A flat slotted stay limits how far a cabinet's plastic door opens, and this piece joins the stay to the door. Datum, with the door shut: x from the cabinet's middle, y from the door's front, z from the ground.

- The door offers two screw posts for 3.5 mm screws, faces at y = 15, at x = -45 and -5, z = 146.7.
- The stay is 2 mm thick, its top at z = 131.2. It turns on a shoulder screw at x = -25, y = 26, whose shoulder is 2.5 mm long and ends in an M4 thread pointing up.
- At the stop the stay pulls with 300 N, nearly along the door and 20° toward its rear.
- Room: x = -60 to 10, y = 13 to 40, z = 131.5 to 160.
- 5,000 a year.

An angle in 2 mm galvanised steel is enough. It is blanked and pierced in a compound die and bent once on a press brake.

The upright leg lies on the two posts. The level leg's underside is at z = 131.7, where the 2.5 mm shoulder seats and leaves the 2 mm stay 0.5 mm of play. A nut above holds the shoulder screw in its 4.1 mm hole.

Across the door the pull is 300 x sin 20° = 103 N, 16.5 mm below the screws. Across their holes 48 mm of the bracket's 56 mm width remain, so this gives 103 x 16.5 / 32 = 53 MPa. The larger part of the pull runs along the door, and the two screws, 40 mm apart, resist its twist.

The model, in CadQuery:

```python
"""Stay bracket."""

import cadquery as cq

BOTH = (-1, 1)

T = 1.2
RIVET_HOLE = 4.1
FLOOR_Z = 128
FLOOR_TOP = FLOOR_Z + T
HINGE_Y = 21
LEAF_Y = -6
STAY_X = -25
STAY_Y = (26, 66)
STAY_T = 2
STAY_GAP = 0.5
STAY_SEAT = FLOOR_TOP + STAY_T + STAY_GAP
STAY_SCREWS = [(STAY_X + s * 20, STAY_SEAT + 15) for s in BOTH]  # x, z

y, (x0, z), (x1, _) = HINGE_Y + LEAF_Y, *STAY_SCREWS

result = (
    cq.Workplane("YZ", origin=(x0 - 8, 0, 0))
    .polyline([
        (y, z + 7),
        (y, STAY_SEAT),
        (STAY_Y[0] + 8, STAY_SEAT),
        (STAY_Y[0] + 8, STAY_SEAT + STAY_T),
        (y + STAY_T, STAY_SEAT + STAY_T),
        (y + STAY_T, z + 7),
    ])
    .close()
    .extrude(x1 - x0 + 16)
    # The bend, inside and outside
    .edges(cq.selectors.NearestToPointSelector((STAY_X, y + STAY_T, STAY_SEAT + STAY_T)))
    .fillet(STAY_T)
    .edges(cq.selectors.NearestToPointSelector((STAY_X, y, STAY_SEAT)))
    .fillet(2 * STAY_T)
    # Clearance holes under fasteners
    .copyWorkplane(cq.Workplane("XZ", origin=(0, y + STAY_T, 0)))
    .pushPoints(STAY_SCREWS)
    .circle(4 / 2)
    .cutBlind(4)
    # Hole for the shoulder screw's M4 thread
    .copyWorkplane(cq.Workplane("XY", origin=(STAY_X, STAY_Y[0], STAY_SEAT)))
    .circle(RIVET_HOLE / 2)
    .cutBlind(STAY_T)
)
```
